A toy drone's battery slides out aft and forms its belly; this is the lower part of its case. Datum: underside of the case at body centre; x aft, z up; mm.

1. Outline shared with the lid: x −12.7 to 16.6, 22.7 wide, corners of radius 1.4; they meet at z 6.6.
2. It holds a soft pouch cell, 25 × 20 × 7, with a 1.5 thick circuit strip on its front end. Nothing may press into the cell.
3. The drone's shell has two fixed lugs: x 15.0 to 17.0, y 14.5 to 15.8 on either side, z 2.7 to 4.5. The case must lock in front of them and come free between finger and thumb, at about 3 N a side.
4. The shell's underside is at z 4.5; below it, the sides are free to y ±18.
5. No slide in the mould. 200,000 a year.

The lock has to spring, and separate springs would add parts to 200,000 cases a year, so it is moulded in one with the ABS tray. The tray is a closed tub with 1.05 mm walls, and the two latch arms lie outside it, where they cannot reach the cell.

Each arm is 14.3 mm long, 4.2 mm high, and thins from 1.45 to 1.0 mm. Its barb reaches 0.7 mm past the lug's inner edge. As a beam it has about 3 × 2300 × 0.62 / 14.3³ = 1.5 N/mm, so 0.7 mm takes about 1.0 N at the tip.

But the fingers press on the ribs, 8.8 mm from the root. The stretch that bends there is about 1.32 mm thick, or 0.8 mm⁴, so 0.7 mm at the barb takes 0.7 × 6 × 2300 × 0.8 / (8.8² × (3 × 14.3 − 8.8)) = 2.9 N, about the 3 N asked. Arms 0.45 mm thicker would take 2.7 N at the tip, but 7 N on the ribs, over twice what is asked.

The strain at the root is then 2.9 × 8.8 × 0.66 / (2300 × 0.8) = 0.9 %. The arms stand 1.55 mm off the tray's wall, and a harder pinch that closed all of that would bring 2 %, about where ABS yields. So a heel inside each tip, 0.45 mm high, meets the wall after 1.1 mm, at 1.4 %.

Three small ribs on each arm give the fingers hold, and the ramped barb serves for pulling too. The arms end at z 4.2, 0.3 mm below the shell. The mould parts at that height, so it needs no slide.

The model, in CadQuery:

```python
"""Battery tray. A closed tub; the latch arms lie outside it."""

import math
import cadquery as cq

DRAFT = 0.6  # ribs and pockets
CASE_X0 = -12.7
CASE_X1 = 16.6
CASE_W = 22.7
CASE_WALL = 1.05
CASE_SPLIT = 6.6
LATCH_ROOT, LATCH_TIP, LATCH_H, LATCH_GAP = 0.5, 14.8, 4.2, 1.55  # two side arms: about 3 N on the finger ribs of each frees the battery, and the case stops them
LATCH_T, LATCH_THIN, LATCH_RIBS = 1.45, 1.0, (8, 9.3, 10.6)  # thickness at root and barb, and the finger ribs
LATCH_HEEL = 0.45  # inside each tip: it meets the case after 1.1 mm, before the root is overstrained
CATCH = 0.7
BARB_RAMP = 28
BARB_LAND = 0.7
LATCH_Y = CASE_W / 2 + LATCH_GAP  # the arms' inner faces
KEEPER_Y = LATCH_Y + LATCH_T + 0.15


def tan(degrees):
    return math.tan(math.radians(degrees))


def outline(z, grow=0.0):
    """The case's rounded outline at height z, grown all round."""
    return (
        cq.Sketch()
        .rect(CASE_X1 - CASE_X0 + 2 * grow, CASE_W + 2 * grow)
        .vertices()
        .fillet(1.4 + grow)
        .moved(cq.Location(cq.Vector(0, 0, z)))
    )


def drafted(z0, z1, draft, grow=0.0):
    """An outline drawn from z0 to z1, narrowing by the draft."""
    return (
        cq.Workplane("XY")
        .placeSketch(outline(z0, grow), outline(z1, grow - abs(z1 - z0) * tan(draft)))
        .loft(ruled=True)
        .translate(((CASE_X0 + CASE_X1) / 2, 0, 0))
    )


def latch_arm():
    """On the tray's right side: root, spring, finger ribs, a heel that meets the case, and a ramped barb, which the finger also pulls against."""
    wall, face, thin, barb = CASE_W / 2 - 0.3, LATCH_Y + LATCH_T, LATCH_Y + LATCH_THIN, KEEPER_Y + CATCH
    crest, nook = LATCH_TIP - BARB_LAND, 0.35
    points = [
        (LATCH_ROOT - 3.6, wall),
        (LATCH_ROOT, wall),
        (LATCH_ROOT, LATCH_Y - nook),
        (LATCH_ROOT + nook, LATCH_Y),
        (crest - LATCH_HEEL, LATCH_Y),
        (crest, LATCH_Y - LATCH_HEEL),
        (LATCH_TIP, LATCH_Y - LATCH_HEEL),
        (LATCH_TIP, barb),
        (crest, barb),
        (crest - (barb - thin) / tan(BARB_RAMP), thin),
        (LATCH_ROOT - 0.8, face),
    ]
    narrowing = LATCH_H * tan(DRAFT)
    top = cq.Wire.makePolygon([cq.Vector(x, y, LATCH_H) for x, y in points], close=True)
    bottom = top.offset2D(-narrowing, "intersection")[0].moved(cq.Location(cq.Vector(0, 0, -LATCH_H)))
    arm = cq.Workplane(obj=cq.Solid.makeLoft([top, bottom], True))
    for x in LATCH_RIBS:
        rib = cq.Solid.makeCone(0.4 - narrowing, 0.4, LATCH_H, cq.Vector(x, face - 0.45, 0))
        arm = arm.union(cq.Workplane(obj=rib))
    return arm


arm = latch_arm()
tray = (
    drafted(LATCH_H, 0, DRAFT)
    .faces("<Z")
    .edges()
    .fillet(0.3)
    .union(drafted(LATCH_H, CASE_SPLIT, DRAFT))
    .union(arm)
    .union(arm.mirror("XZ"))
    .cut(drafted(CASE_SPLIT, CASE_WALL, DRAFT, -CASE_WALL))
)

result = tray
```
